In each of a robot hand's five screw drives, this part turns the screw's rotation into the pull that bends a finger. Sizes are from the screw's axis.
- Screw: hardened steel, 4 mm, 1 mm lead, greased.
- The aluminium housing guides it with a T-slot, 9.6 mm wide and 2.5 mm thick, centred on the axis. The channel through it is 6.1 mm wide, open in front and 4.35 mm deep behind.
- It travels 9.8 mm between two faces 19.8 mm apart, and must touch neither. At the face towards the knuckle the channel has corners of 1.5 mm radius; the T-slot ends 1.3 mm beyond that face, in corners of 3.5 mm radius.
- A 2 mm thick steel rod pulls on a 2.015 mm dowel, 6.1 mm in front of the axis.
- A sensor's 1.5 mm wiper reaches in from behind to 3.05 mm from the axis, 1.5 mm nearer the knuckle than the dowel.
- Pull: 159 N running, 1,640 N standing still.
- Dry rooms; 1,000 a year.

The pull acts 6.1 mm off the screw, so 1,640 N also tries to tilt the nut with 10 N m. The thread must not take that. Two tongues, 9.4 mm across both and 2.46 mm thick, run in the T-slot with 0.04 mm of play, less than the thread has, so the slot carries the moment.

A long nut tilts least. The faces leave 19.8 - 9.8 = 10.0 mm, and I use 9.6, which keeps about 0.2 mm free at each end. The tongues' corners come closer to the T-slot's round corners at the knuckle end: a 1.5 mm radius, like the body's, clears those by only 0.03 mm, and touches them if the nut lies 0.05 mm to one side, as the channel lets it. So the tongues' corners are rounded to 2 mm, which leaves 0.1 mm there, and still 0.05 mm with the nut to one side.

Phosphor bronze runs well on a greased hardened screw. The nut is milled with rounded corners, then tapped.

In front a 2.2 mm slot takes the rod between two cheeks of 1.9 mm. The dowel is pressed into them and bears with 1,640 / (2 × 1.9 × 2) = 216 MPa. A blind hole in the back takes the wiper.

The model, in CadQuery:

```python
"""Slide nut. Its tongues have less play in the T-slot than its thread has on the screw, so the slot takes the rod's tilting moment."""

import cadquery as cq

LEAD_IN = 0.3  # on the mouth where the dowel is pressed in
PIN_SEAT = 2
LINK_SLOT = 2.2
GUIDE_Y = -2.8
NUT_W, NUT_H, NUT_R, NUT_BACK, NUT_PIN_Y, WIPER_Z = 6, 9.6, 1.5, 4.2, -6.1, 1.5
GROOVE_W = 9.6
GROOVE_T = 2.5
GUIDE_PLAY = 0.04
TONGUE_R = 2  # clears the round corners at the T-slot's end
SCREW_D = 4
WIPER_D = 1.5


def front(y, z=0):
    """The workplane at that y, for outlines in (x, z); it extrudes towards -y."""
    return cq.Workplane("XZ", origin=(0, y, z))


reach = GROOVE_W / 2 - 0.1

body = front(NUT_BACK).rect(NUT_W, NUT_H).extrude(NUT_BACK - GUIDE_Y).edges("|Y").fillet(NUT_R)
fork = front(GUIDE_Y).rect(NUT_W, 6).extrude(GUIDE_Y - NUT_PIN_Y + 2.4).edges("|Y").fillet(0.5)
tongues = (
    front(0)
    .rect(2 * reach, NUT_H)
    .extrude((GROOVE_T - GUIDE_PLAY) / 2, both=True)
    .edges("|Y")
    .fillet(TONGUE_R)
)
link_slot = (
    cq.Workplane("XY")
    .box(LINK_SLOT, 12 + GUIDE_Y, 2 * NUT_H, centered=(True, False, True))
    .translate((0, -12, 0))
)
screw_hole = cq.Workplane("XY").circle(SCREW_D / 2).extrude(NUT_H, both=True)

nut = (
    body.union(fork)
    .union(tongues)
    .cut(link_slot)
    .cut(screw_hole)
    .copyWorkplane(cq.Workplane("YZ", origin=(NUT_W / 2, NUT_PIN_Y, 0)))
    .cskHole(PIN_SEAT, PIN_SEAT + 2 * LEAD_IN, 90)
)

# takes the potentiometer's wiper
nut = nut.cut(front(NUT_BACK, WIPER_Z).circle(WIPER_D / 2).extrude(1.3))

result = nut
```
